- Carries the magnet ring that reports motor angle in a wrist joint, and retains a small bearing. It turns at 3,000 rpm.
- Datum: the motor shaft's end, positive outward.
- Shaft: 15 mm diameter, with two flats 14 mm apart. A circlip, 19.5 mm across, ends at −4.5.
- Bearing: 10 × 15 × 4 mm, resting on the shaft's end.
- Magnet ring: 16 mm bore, 29 mm outside, 1.6 mm thick, bonded. A reader board's underside is at +8, and the ring's face must be 1.4 mm from it.
- A nose of 11.6 mm diameter turns independently above the bearing's inner ring.
- It must come off so that the brake behind it can be serviced.
- Three per arm, 1,800 a year.

The ring must run true and at a fixed height, so the hub is turned from 6061-T6.

The 15 mm bore slides over the shaft and on over the bearing. At +4 a lip of 13.4 mm bore rests on the bearing's outer ring, shutting it in against the shaft's end. The lip clears the turning nose by 0.9 mm. The ring's shoulder is 1 mm above the lip's seat, at +5, which puts the magnet's face at +6.6 and leaves the 1.4 mm gap. A 1.4 mm high pilot centres the ring.

Below, the body is 22 mm in diameter and stops 0.5 mm short of the circlip. Two M2.5 set screws at −1.8 press on the shaft's flats, so the hub can be removed. Each is 4 mm long and ends flush with the body, so nothing stands out at speed.

CAD program (CadQuery, mm):

```python
"""Small motor hub. Z points outward; the shaft's end, the brief's datum, is at Z = 12."""

import math
import cadquery as cq

FIT = 0.03
SET_SCREW = 4
READER_GAP = 1.4
LOWER_PILLAR = 20
MOTOR_HUB = 8
MOTOR_SCREWS = 10.2
SHAFT_END = 12
TUBE_BEARING = 4
ENCODER_RING = 1.6
MOTOR_RING = LOWER_PILLAR - READER_GAP - ENCODER_RING


class Small:
    """J4 to J6: size 14 strain wave gear, motor 54 x 27."""
    tail = 15
    encoder_bore = 16


def chamfered(points):
    """A closed outline of (r, z); a third number chamfers that corner."""
    out = []
    for before, corner, after in zip(points[-1:] + points, points, points[1:] + points[:1]):
        if len(corner) == 2:
            out.append(corner)
            continue
        for other in (before, after):
            share = corner[2] / math.dist(corner[:2], other[:2])
            out.append(tuple(c + (o - c) * share for c, o in zip(corner[:2], other)))
    return out


def tail_flats(s):
    return s.tail - 1


def motor_hub_profile(s):
    """Its lip shuts the tube's bearing in against the end of the shaft; the magnet ring lies on its shoulder."""
    bore, body, pilot, lip = s.tail / 2, tail_flats(s) / 2 + SET_SCREW, (s.encoder_bore - FIT) / 2, SHAFT_END + TUBE_BEARING
    rim, top = s.encoder_bore / 2 + 4, MOTOR_RING + ENCODER_RING - 0.2
    return [(bore, MOTOR_HUB, 0.3), (body, MOTOR_HUB, 0.3), (body, lip - 1), (rim, lip - 1, 0.3), (rim, MOTOR_RING), (pilot, MOTOR_RING), (pilot, top, 0.3),
            (bore - 0.8, top), (bore - 0.8, lip), (bore, lip)]


profile = motor_hub_profile(Small)
screws = (
    cq.Workplane("YZ", origin=(0, 0, MOTOR_SCREWS))
    .circle(2.5 / 2)
    .extrude(tail_flats(Small) / 2 + SET_SCREW + 1, both=True)
)

result = (
    cq.Workplane("XZ")
    .polyline(chamfered(profile))
    .close()
    .revolve(360, (0, 0), (0, 1))
    .cut(screws)
)
```
